At the right rear corner of a lifting deck, a link pushes up on a pin. This part brings that force into the deck's rail and holds the deck's guide post. Datum: the pin's axis, and the link's inboard face.

- Link: 2.5 kN upward, 14 mm thick. The pin's inboard end is 16 mm; an M6 screw draws the pin inboard.
- An outboard plate holds the pin's other end, 29.5 mm out from the datum face.
- Rail: underside 76 mm above the pin. The tips of two M4 pad screws stand 1 mm out of it, 43 mm behind the pin, 10.25 mm inboard and 22.75 mm outboard.
- Side plates: inner face 25.5 mm outboard; four M6 screws 4 mm ahead of and 56 mm behind the pin, 42 and 66 mm up; one M5 at 82.5 mm behind, 32 mm up.
- Guide post: 15.9 mm, 75 mm behind the pin, 0.5 mm outboard; 1 kN sideways; held by an M6 screw from above.
- Fixed guide: top 26 mm above the pin with the deck down, from 24 to 90 mm behind it. This part lands on it.
- A thin shutter hangs below on two M4 screws, 9 mm each side of the pin, 8.2 mm outboard.
- 300 a year.

The link pushes up, so the best path is straight compression. A leg beside the link takes the pin's inboard end and runs up into a block that butts under the rail. The leg's load passes through no screw; the four M6 screws carry the outboard plate's 0.8 kN and the post's 1 kN sideways.

The leg is 13 mm thick and stands 1 mm from the link. Its socket is 4 mm deep and takes about 70% of the load, 1.7 kN, or 27 MPa on 16 × 4 mm. That suits 6061-T6.

The block is 110 mm long, 50 mm high and 39.5 mm wide. Its flat underside lands on the guide as the lower stop. The post sits 30 mm deep in a 15.95 mm bore, with its screw head in a 7 mm counterbore under the rail.

Faces, leg and cross bores all come from plate on a mill, with a 10 mm relief where the cutter cannot make a sharp corner between leg and underside. The pin's socket is finished on the deck: with the block butted under the rail and all screws tight, it is reamed in line with the outboard plate's bore, and the two then stay a pair.

The part in CadQuery (millimetres):

```python
"""Right rear lug block.

x runs forward, y up and z outboard. The pin's axis lies at x = -276, y = 136, and the link's inboard face at z = 14.
"""

import cadquery as cq

SIDES = (-1, 1)
PITCH = {3: 0.5, 4: 0.7, 5: 0.8, 6: 1, 8: 1.25, 10: 1.5, 12: 1.75}
CLEAR = {3: 3.4, 4: 4.5, 5: 5.5, 6: 6.6, 8: 9, 10: 11}
SPOT = {3: 6.5, 4: 8, 5: 10, 6: 11, 8: 14}
FRAME_T = 4
WALL_IN = 242
WALL_OUT = WALL_IN + FRAME_T
LUG_YS, LUG_Z = (452, -276), 136
PIN_D = 16
GUIDE_Z = (80, 162)
GUIDE_T = 33
GUIDE_PAD_T = 10
GUIDE_SHIM_T = 2
GUIDE_X = WALL_OUT + GUIDE_PAD_T + GUIDE_SHIM_T
POST_X, POST_Y, POST_Z = GUIDE_X + GUIDE_T / 2, -351, (66, 192)
RAIL_IN = 251
RAIL_OUT = 309.5
RAIL_TOP = 216
PAD_YS = (446, -213)
PAD_HOLES = 106
RAIL_X, RAIL_SCREW_X = (RAIL_IN + RAIL_OUT) / 2, 16.5
PAD_SCREW_YS = [y + k * PAD_HOLES for y in PAD_YS for k in SIDES]
REAR_LUG_SCREWS, GUARD_SCREW = [(y, z) for y in (-272, -332) for z in (178, 202)], (-358.5, 168)
LUG_BLOCK_X = 260
LUG_LEG_T = 13
LUG_SOCKET = 4
REAR_LUG_T = 4
GUARD_T = 2
PAD_RELIEFS = [RAIL_X + s * RAIL_SCREW_X - LUG_BLOCK_X for s in SIDES]
SIDE_COVER_X = 291
SHUTTER_T = 1
SHUTTER_FLANGE = 14
SHUTTER_GAP = 0.8
SHUTTER_X = SIDE_COVER_X - SHUTTER_GAP - SHUTTER_T
SHUTTER_SCREW_X, SHUTTER_SCREWS = SHUTTER_X - SHUTTER_FLANGE / 2, (-9, 9)


def tapped(body, points, size, depth):
    """Blind threads, drilled three pitches deeper."""
    return (
        body.pushPoints(points)
        .hole(size, depth)
        .pushPoints(points)
        .hole(size - PITCH[size], depth + 3 * PITCH[size])
    )


def lug_block(pin, xs, width, screws, size):
    """Fills the rail above a lug; its leg carries the lug pin's inner end. z runs outward."""
    top = RAIL_TOP - FRAME_T
    leg_outline = (
        cq.Sketch()
        .polygon([
            (pin - 22, GUIDE_Z[1]),
            (pin - 14, LUG_Z - 14),
            (pin + 14, LUG_Z - 14),
            (pin + 22, GUIDE_Z[1]),
            (pin - 22, GUIDE_Z[1]),
        ])
        .vertices("<Y")
        .fillet(12)
    )
    leg = cq.Workplane("XY").placeSketch(leg_outline).extrude(LUG_LEG_T)
    lug = (
        cq.Workplane("XY", origin=(xs[0], GUIDE_Z[1], 0))
        .box(xs[1] - xs[0], top - GUIDE_Z[1], width, centered=False)
        .edges(">Y and >Z")
        .chamfer(FRAME_T)
        .union(leg)
        .copyWorkplane(cq.Workplane("XY", origin=(0, 0, LUG_LEG_T)))
        .pushPoints([(pin, LUG_Z)])
        .cboreHole(size, PIN_D, LUG_SOCKET, LUG_LEG_T)
        .copyWorkplane(cq.Workplane("XY", origin=(0, 0, width)))
    )
    return tapped(lug, screws, size, 2 * size + 3)


top, post, width = RAIL_TOP - FRAME_T, POST_X - LUG_BLOCK_X, RAIL_OUT - FRAME_T - REAR_LUG_T - GUARD_T - LUG_BLOCK_X

# outboard face
lug = lug_block(LUG_YS[1], (POST_Y - 13, LUG_YS[1] + 22), width, REAR_LUG_SCREWS, 6)
lug = tapped(lug, [GUARD_SCREW], 5, 10)
lug = lug.pushPoints([(LUG_YS[1] - 22, GUIDE_Z[1])]).hole(10)  # relief for the cutter

# underside, local axes x and z
lug = (
    lug.copyWorkplane(cq.Workplane("XZ", origin=(0, GUIDE_Z[1], 0)))
    .pushPoints([(POST_Y, post)])
    .hole(PIN_D - 0.05, POST_Z[1] - GUIDE_Z[1])
)
lug = tapped(lug, [(LUG_YS[1] + y, SHUTTER_SCREW_X - LUG_BLOCK_X) for y in SHUTTER_SCREWS], 4, 8)

# top, local axes z and x
lug = (
    lug.copyWorkplane(cq.Workplane("ZX", origin=(0, top, 0)))
    .pushPoints([(post, POST_Y)])
    .cboreHole(CLEAR[6], SPOT[6], 7, top - POST_Z[1])
    .pushPoints([(z, PAD_SCREW_YS[2]) for z in PAD_RELIEFS])
    .hole(5, 2)  # room for the tips of two pad screws
)

result = lug
```
